A small servo motor drives a robot's forearm roll through a toothed belt. It needs a mount that lets the fitter tension the belt. The datum is the motor's axis, with the driven pulley straight above it.

- Motor: 40 mm square, pilot 30 × 2.5 mm, four M3 × 8 screws on a 46 mm circle at 45°, through its own 5 mm flange.
- Housing: a milled pocket 87 mm wide and 45 mm high, corner radius 7 mm, with M4 threads 36 mm to each side of the datum.
- The motor must move 1.5 mm up and down from the middle.
- The fitter reaches all screws from the motor's side.
- The belt pulls about 47 N at peak torque, plus its pretension.
- It lies under a cover, in slightly oily air.
- Yearly need: 800.

Everything here lies in one plane, so a flat plate does it: 3 mm mild steel cut by laser, with the M3 holes tapped in a jig, then zinc plated.

The plate is 86 mm wide, to take in the two M4 threads. Their screw heads stand 12.5 mm clear of the motor's sides, where a straight key reaches them. Their slots are 4.5 mm wide and run up and down with 3 mm between end centres, which is the belt's take-up. The pocket is 45 mm high, so 42 mm of plate leaves that same 3 mm to slide.

The motor's pilot sits in a 30.2 mm hole, and at 2.5 mm it ends inside the plate's thickness. The M3 screws reach 3 mm past the motor's flange, so they use the full plate, six turns of thread, and don't stand out toward the belt.

The part in build123d (millimetres):

```python
"""J4 motor plate."""

import math
from types import SimpleNamespace as Sizes
from build123d import *

CLEAR = {3: 3.4, 4: 4.5, 5: 5.5, 6: 6.6, 8: 9, 10: 11, 12: 14}
PLATE = 3.04
M40 = Sizes(frame=40, length=91, corners=52, flange=5, pilot=30, pilot_h=2.5, pcd=46, screw=3, shaft=8, shaft_l=25, collar=5, key=3, key_l=10, end_screw=3, end_thread=7, brake=26, encoder=20, socket_h=9.4, socket_x=6.5, end_x=-12, plug="Micro-Fit 2x3")
BELT_TAKE_UP = 3  # between the end centres of each slot
J4_PLATE = Sizes(width=86, height=42, slots=[(-36, 0), (36, 0)], way=90, tongue=None)


def polar(radius, angle, at=(0, 0)):
    return at[0] + radius * math.cos(math.radians(angle)), at[1] + radius * math.sin(math.radians(angle))


def circle_of(pcd, count, start=None, at=(0, 0)):
    """A bolt circle; unless a start is given, it straddles the x axis."""
    return [polar(pcd / 2, (180 / count if start is None else start) + 360 * k / count, at) for k in range(count)]


plate = J4_PLATE

with BuildPart() as piece:
    with BuildSketch():
        RectangleRounded(plate.width, plate.height, 7)
        if plate.tongue:
            with Locations((-plate.width / 2, 0)):
                RectangleRounded(*plate.tongue, 3)
        Circle(M40.pilot / 2 + 0.1, mode=Mode.SUBTRACT)
        with Locations(circle_of(M40.pcd, 4)):
            Circle(M40.screw / 2, mode=Mode.SUBTRACT)
        with Locations(plate.slots):  # the belt is tensioned in these
            SlotCenterToCenter(BELT_TAKE_UP, CLEAR[4], plate.way, mode=Mode.SUBTRACT)
    extrude(amount=PLATE)

result = piece.part
```
